Each fitting has one nut that squeezes two ferrules onto a tube; at our volume that is 3,000 nuts a year. Measure from the body's mouth, positive toward the incoming tube.

- **Body:** male 7/16-20 UNF in stainless, with full thread from 0.9 to 6.9 mm on the negative side and a hexagon 10.3 mm away.
- **Front ferrule:** 9.2 mm outside.
- **Back ferrule:** 9.7 mm rim. Its rear face slopes 15° from square, from 9.3 mm diameter back to a 7.5 mm heel, which lies at 5.45 mm when finger tight. The nut must keep it centred.
- **Tube:** 6.48 mm at most, passing right through.

From finger tight the nut advances 1.59 mm under a wrench at 14 N·m, about 6.3 kN of thrust, and must not bottom. It works dry, since grease is banned near the gas. Keep within a 22 mm circle.

Thrust and travel size this nut. I turn it from cold-drawn 316 hexagon, 14.29 mm across flats. The weakest section is the round rear collar, 13.8 mm over a 9.9 mm bore. That is 73 mm², so 6.3 kN gives about 87 MPa.

The thread is 8.4 mm deep. The body fills 5.3 mm at finger tight and 6.9 mm after the 1.59 mm advance, so 1.5 mm remains and the nut can't bottom. The mouth stays 3.4 mm short of the body's hexagon.

Past the thread, a 9.9 mm bore keeps the 9.7 mm ferrule rim within 0.1 mm of centre. The shoulder slopes 15° to lie flat on the ferrule. It is 2.27 mm thick at the bore, which gives 6,300/(π × 9.9 × 2.27) = 89 MPa in shear. The 6.6 mm hole passes the largest tube.

The inside is silver plated, so the stainless threads turn under load without grease or galling.

The model, in build123d:

```python
"""Tube nut. z = 0 is its own mouth, at -5.3 mm from the body's mouth when finger tight; +Z runs toward the incoming tube."""

from math import radians, tan
from build123d import *

LENGTH = 44.2  # from the fitting's far seal face, 36.8 mm behind the body's mouth, to the end of the finger-tight tube nut
EDGE, COLLAR_EDGE = 0.2, 0.4
NUT_CONE = 30
CORNER_R = 0.5  # of cold-drawn hexagon bar
GLAND_LEN = 15.0
BODY_HEX = 5.9
BODY_END = 10.3  # hexagon to mouth
BODY_NECK = 5.6
TUBE_THREAD = 11.11
CONE_D, CONE_ANGLE = 8.3, 20  # ferrule seat
TUBE_AF, TUBE_LEN, TUBE_HEX = 14.29, 12.7, 9.6
TUBE_COLLAR = 13.8
TUBE_MOUTH = 11.6
TUBE_MINOR, TUBE_THREAD_LEN = 9.9, 8.4  # room for the 1 1/4 turns of swaging
TUBE_HOLE = 6.6
DRIVE_ANGLE = 15  # shoulder that drives the back ferrule
NOSE_D = 7.1
FRONT_LEN = 4.8
CAM_D = 8.1  # 45 degree mouth that closes the back ferrule's nose
BACK_LEN = 2.8
HEEL_D = 7.5


def rise(d_large, d_small, angle):
    """Length of a cone between two diameters, at an angle from the end face."""
    return (d_large - d_small) / 2 * tan(radians(angle))


BODY_LEN = BODY_NECK + BODY_HEX + BODY_END
FRONT_AT = GLAND_LEN + BODY_LEN - rise(CONE_D, NOSE_D, 90 - CONE_ANGLE)
BACK_AT = FRONT_AT + FRONT_LEN - rise(CAM_D, NOSE_D, 45)
TUBE_NUT_AT = LENGTH - TUBE_LEN
TUBE_DEPTH = BACK_AT + BACK_LEN - TUBE_NUT_AT + rise(HEEL_D, TUBE_HOLE, DRIVE_ANGLE)


def section(*points):
    """Half section about Z through (diameter, z) points."""
    with BuildSketch(Plane.XZ) as half:
        with BuildLine():
            Polyline([(d / 2, z) for d, z in points], close=True)
        make_face()
    return half.sketch


def hexagon(af, length, land_d, angle):
    """Hexagon bar from z = 0, its corners coned down to a round land at each end."""
    over = 1.2 * af
    cone = rise(over, land_d, angle)
    with BuildPart() as bar:
        with BuildSketch() as outline:
            RegularPolygon(af / 2, 6, major_radius=False)
            fillet(outline.vertices(), CORNER_R)
        extrude(amount=length)
        revolve(section((0, 0), (land_d, 0), (over, cone), (over, length - cone), (land_d, length), (0, length)),
                mode=Mode.INTERSECT)
    return bar.part


def rim(piece, d, z):
    """The circular edge of that diameter at that height."""
    return piece.edges().filter_by(GeomType.CIRCLE).filter_by(
        lambda e: abs(2 * e.radius - d) < 0.01 and abs(e.arc_center.Z - z) < 0.01)


with BuildPart() as nut:
    add(hexagon(TUBE_AF, TUBE_HEX, TUBE_COLLAR, NUT_CONE))
    with BuildSketch(Plane.XY.offset(TUBE_HEX)):
        Circle(TUBE_COLLAR / 2)
    extrude(amount=TUBE_LEN - TUBE_HEX)
    # mouth, thread, ferrule room, drive shoulder, tube hole
    revolve(section((0, 0), (TUBE_MOUTH, 0), (TUBE_THREAD, rise(TUBE_MOUTH, TUBE_THREAD, 45)),
                    (TUBE_THREAD, TUBE_THREAD_LEN), (TUBE_MINOR, TUBE_THREAD_LEN),
                    (TUBE_MINOR, TUBE_DEPTH - rise(TUBE_MINOR, TUBE_HOLE, DRIVE_ANGLE)),
                    (TUBE_HOLE, TUBE_DEPTH), (TUBE_HOLE, TUBE_LEN), (0, TUBE_LEN)), mode=Mode.SUBTRACT)
    chamfer(rim(nut, TUBE_HOLE, TUBE_LEN), EDGE)
    chamfer(rim(nut, TUBE_COLLAR, TUBE_LEN), COLLAR_EDGE)

result = nut.part
```
